- A window that keeps dust off an infrared lamp or receiver, which looks down at the floor to find stairs.
- Datum: centre of its hole, z = 0 on the seat round the hole's top, z up.
- Hole: 7.6 x 6.6 mm (x, y), corners 1 mm, narrowing by 1 degree a side downward.
- A circuit board lies over the seat at z = 1.2.
- The next window is 8.8 mm away in x. A light barrier 1.2 mm wide stands midway between them.
- The lamp or receiver hangs from the board and needs a clear way of 4 x 3 mm.
- Nothing may reach below z = -6, where the robot's skin begins.
- Dust and damp floors below; no load but wiping.
- 1,200,000 a year.

The light must pass and dust must not, so this is a closed cup in clear polycarbonate. It is injection moulded in a polished tool.

The cup is 7.4 x 6.4 mm at the seat, 0.1 mm clear of the hole on each side, and has the hole's 1 degree of draft. It reaches down 5.5 mm, so its window stays behind the skin, where a rug can't scratch it. The window is 1.2 mm thick. The inside narrows from 5.2 x 4.2 mm to about 5 x 4 mm, enough for the light's way.

A 1.2 mm flange fills the space under the board, which traps it without glue or screws. The flange sticks out only in y, by 1.5 mm at each end. In x the light barrier leaves no room for one. The gate sits on the flange, away from the window.

CAD program (CadQuery, mm):

```python
"""Cliff cover. A clear cup that keeps dust from a lamp or a receiver, which look at the floor through it."""

import cadquery as cq

DRAFT = 1
CLIFF_CUP = (7.4, 6.4)
CLIFF_WALL = 1.2


def rectangle(w, h, r):
    return cq.Sketch().rect(w, h).vertices().fillet(r).reset()


flange = (
    cq.Workplane("XY")
    .placeSketch(rectangle(CLIFF_CUP[0], CLIFF_CUP[1] + 3, 0.9))
    .extrude(CLIFF_WALL)
)
cup = cq.Workplane("XY").placeSketch(rectangle(*CLIFF_CUP, 0.9)).extrude(-5.5, taper=DRAFT)
pocket = (
    cq.Workplane("XY", origin=(0, 0, CLIFF_WALL))
    .placeSketch(rectangle(CLIFF_CUP[0] - 2.2, CLIFF_CUP[1] - 2.2, 0.5))
    .extrude(-5.5, taper=DRAFT)
)

cover = flange.union(cup).cut(pocket)

result = cover
```
